- Task: carry a lens behind a cuvette and shut out all other light between it and a photodiode.
- Measure from the outer face of the compartment's wall, along the beam.
- The wall is 1 mm sheet with an 18.5 mm hole on the beam, and 2.4 mm holes 15 mm to either side for M2 x 5 screws from inside.
- The lens is 15 mm across and 4.3 mm thick, flat on one side, 1.5 mm thick at its edge. The flat side lies at 2.5 mm and faces the photodiode. The dome must not stand out unprotected.
- The photodiode's board lies at 30.9 mm. The diode stands 5 mm off it and needs 17 mm of clear width.
- A foam ring, 30 x 20 mm and 4 mm thick, seals against the board, squeezed by about 30%.
- Dry room air, 10 to 35 °C. 2,000 a year.

A closed tube from wall to board leaves one gap, at the board, for the foam to close, so I turn it from aluminium bar and anodise it black.

The body is 28 mm long. It stops 2.9 mm short of the board, which squeezes the foam by 28%. Its end reaches about 2 mm over the photodiode, inside a recess 18 mm wide and 5 mm deep.

At the other end an 18 mm nose centres the tube in the wall. The lens seat, 15.2 mm wide and 4.5 mm deep, puts the flat side at 2.5 mm and keeps the dome 0.2 mm below the nose's end. Behind it the bore is 13.5 mm: it leaves a 0.85 mm ledge for the lens and lets nearly all its width through. The ledge stops the lens on one side only, so the lens is bonded into its seat.

One outside diameter, 38 mm, backs the foam ring and gives the two blind M2 threads room.

The part in build123d (millimetres):

```python
"""Detector tube. A lens cell that reaches over its photodiode"""

from build123d import *

UP = (Align.CENTER, Align.CENTER, Align.MIN)
CUT = Mode.SUBTRACT
PITCH = {2: 0.4, 3: 0.5, 4: 0.7, 5: 0.8}
BLIND = {2: (6, 8), 3: (8, 10)}  # tapped and drilled depths
PORT_D, PORT_PITCH, CELL_D, CELL_T, CELL_NOSE = 18, 30, 38, 5, 2
LENS_SEAT = 15.2
LENS_SUNK = 4.5
ENTRY_BORE, EXIT_BORE = 8, 13.5  # this tube has the second; the first is for the lens cell ahead of the cuvette, and is the beam's only stop
TUBE_L, DIODE_ROOM, DIODE_DEPTH = 28, 18, 5
BREAK = 0.4


def rod(d, z0, z1, at=((0, 0),), mode=Mode.ADD):
    with Locations(*at), Locations((0, 0, z0)):
        Cylinder(d / 2, z1 - z0, align=UP, mode=mode)


def bore(d, z0, z1, at=((0, 0),)):
    rod(d, z0, z1, at, CUT)


def blind_thread(d, at):
    """Down from each place."""
    for size, depth in zip((d, d - PITCH[d]), BLIND[d]):
        bore(size, -depth, 0, at)


def make_lens_cell(length=CELL_T, clear=ENTRY_BORE):
    with BuildPart() as cell:
        rod(CELL_D, 0, length)
        rod(PORT_D, -CELL_NOSE, 0)
        chamfer(cell.edges().group_by(Axis.Z)[0], BREAK)
        bore(clear, -CELL_NOSE, length)
        bore(LENS_SEAT, -CELL_NOSE, LENS_SUNK - CELL_NOSE)
        blind_thread(2, [Pos(0, s * PORT_PITCH / 2) * Rot(180, 0, 0) for s in (-1, 1)])
    return cell.part


with BuildPart() as tube:
    add(make_lens_cell(TUBE_L, EXIT_BORE))
    bore(DIODE_ROOM, TUBE_L - DIODE_DEPTH, TUBE_L)

result = tube.part
```
